This vessel holds 8 litres of farm chemicals under a drone's frame. The datum is the middle of a 25 mm cross tube; y runs rearward, z up. Rubber-lined hooks carry it at z -64, between x 133 and 147 on each side and from y -35 to 35, with their webs 327 mm apart. Frame tubes of 25 mm run rearward at x ±115, z 0, and rubber blocks under them, from y 64 to 128, hold its top down at z -22 when a hand leans on the filler; a floor lies above at z 21 and a plate behind at y 148. A welded filler neck, 110 mm wide, needs an 80 mm hole at y -231, z -10; an outlet fitting needs a 14 mm hole at y 82, z -155. A level sensor, 18 mm wide, looks forward from y 144.5, z -124, at an upright wall 1.5 mm away. Braking mustn't slide the vessel forward, and landings reach 7 g. 30 a year.

HDPE resists the chemicals and can be welded to the neck and outlet. At 30 a year, rotational moulding makes the hollow shape in one piece with a cheap tool. It wants an even wall, here 3 mm, and generous corners, here 12 to 22 mm outside.

The shape is four lobes blended together. A wide band, 322 mm across, fits between the webs. Its flat underside projects past the bowl below it, and that shelf rests on the hooks. The bowl narrows to a sump with the outlet at its lowest point, so the tank drains. The sump's rear wall is upright for the sensor.

A nose carries the filler forward, clear of the frame. A hump rises behind the cross tube with 1.5 mm to spare and stops the tank sliding forward; it stays full of air above the liquid.

After moulding, the filler hole is routed and the outlet drilled.

CAD program (CadQuery, mm):

```python
"""Tank, drawn in the drone's axes: the middle of the cross tube, the brief's datum, lies at (0, -30, 388)."""

from math import atan2, cos, radians, sin
import cadquery as cq

TANK_WALL, TANK_R, BOWL_R, NOSE_R, HUMP_R, TANK_BLEND = 3, 14, 22, 20, 12, 6
TANK_X, TANK_REAR, BOWL_REAR, TANK_TOP, TANK_BAND, SUMP_Z = 147, 100, 91, 352, 338, 255
NECK_Y, NOSE_W, NOSE_TOP, NOSE_BAND = -261, 47, 358, 340
BAND_POINTS = [(x, y, z) for x, y in ((TANK_X, TANK_REAR), (TANK_X, -76), (138, -108), (118, -136), (88, -154)) for z in (TANK_TOP, TANK_BAND)]
BOWL_POINTS = [*[(x, y, z) for x, y in ((104, BOWL_REAR), (104, -68), (92, -102), (64, -130)) for z in (TANK_BAND, 309)], (26, BOWL_REAR, SUMP_Z), (26, 22, SUMP_Z)]
NOSE_POINTS = [*[(NOSE_W * sin(radians(a)), NECK_Y - NOSE_W * cos(radians(a)), z) for a in (7.5, 22.5, 37.5, 52.5, 67.5, 82.5) for z in (NOSE_TOP, NOSE_BAND)], (56, -120, NOSE_TOP), (56, -120, 330), (24, -170, 292), (16, 0, 264)]
HUMP_POINTS = [(40, y, z) for y in (-4, 80) for z in (386, 330)]
FILLER_D = 80
OUTLET_Y = 52
OUTLET_D = 14
SIDES = (-1, 1)


def convex_polyhedron(points):
    """The convex hull of the points, one flat face per side."""
    points = [cq.Vector(*p) for p in points]
    sides = {}
    for i, a in enumerate(points):
        for j, b in enumerate(points[:i]):
            for c in points[:j]:
                normal = (b - a).cross(c - a)
                if normal.Length < 1e-6:
                    continue
                normal = normal.normalized()
                heights = [(p - a).dot(normal) for p in points]
                if min(heights) > -1e-6 or max(heights) < 1e-6:
                    sides[tuple(k for k, h in enumerate(heights) if abs(h) < 1e-6)] = normal

    faces = []
    for indices, normal in sides.items():
        corners = [points[k] for k in indices]
        centre = sum(corners, cq.Vector(0, 0, 0)) * (1 / len(corners))
        plane = cq.Plane(centre, corners[0] - centre, normal)

        def angle(p):
            local = plane.toLocalCoords(p)
            return atan2(local.y, local.x)

        outline = cq.Wire.makePolygon(sorted(corners, key=angle), close=True)
        faces.append(cq.Face.makeFromWires(outline))
    return cq.Solid.makeSolid(cq.Shell.makeShell(faces))


def rounded(points, radius):
    core = convex_polyhedron([(s * x, y, z) for x, y, z in points for s in SIDES])
    # shell leaves the core hollow; its outer skin bounds the full lobe
    skin = max(core.shell([], radius).Shells(), key=lambda s: s.Area())
    return cq.Solid.makeSolid(skin)


def tank_body(wall):
    """Band, bowl, nose and hump, blended into one another, so far inside the outer face."""
    lobes = [rounded(points, radius - wall) for points, radius in ((BAND_POINTS, TANK_R), (BOWL_POINTS, BOWL_R), (NOSE_POINTS, NOSE_R), (HUMP_POINTS, HUMP_R))]
    lobe_edges = cq.Compound.makeCompound([e for lobe in lobes for e in lobe.Edges()])

    def is_seam(edge):
        """True where two lobes meet, away from the edges of the lobes themselves."""
        middle = cq.Vertex.makeVertex(*edge.positionAt(0.5).toTuple())
        return middle.distance(lobe_edges) > 1e-4

    return (
        cq.Workplane(obj=lobes[0].fuse(*lobes[1:]).clean())
        .edges()
        .filter(is_seam)
        .fillet(TANK_BLEND + wall)
    )


filler = cq.Workplane("XY", origin=(0, NECK_Y, NOSE_TOP + NOSE_R + 1)).circle(FILLER_D / 2).extrude(-9)
outlet = cq.Workplane("XY", origin=(0, OUTLET_Y, SUMP_Z - BOWL_R - 1)).circle(OUTLET_D / 2).extrude(9)

result = tank_body(0).cut(tank_body(TANK_WALL)).cut(filler).cut(outlet)
```
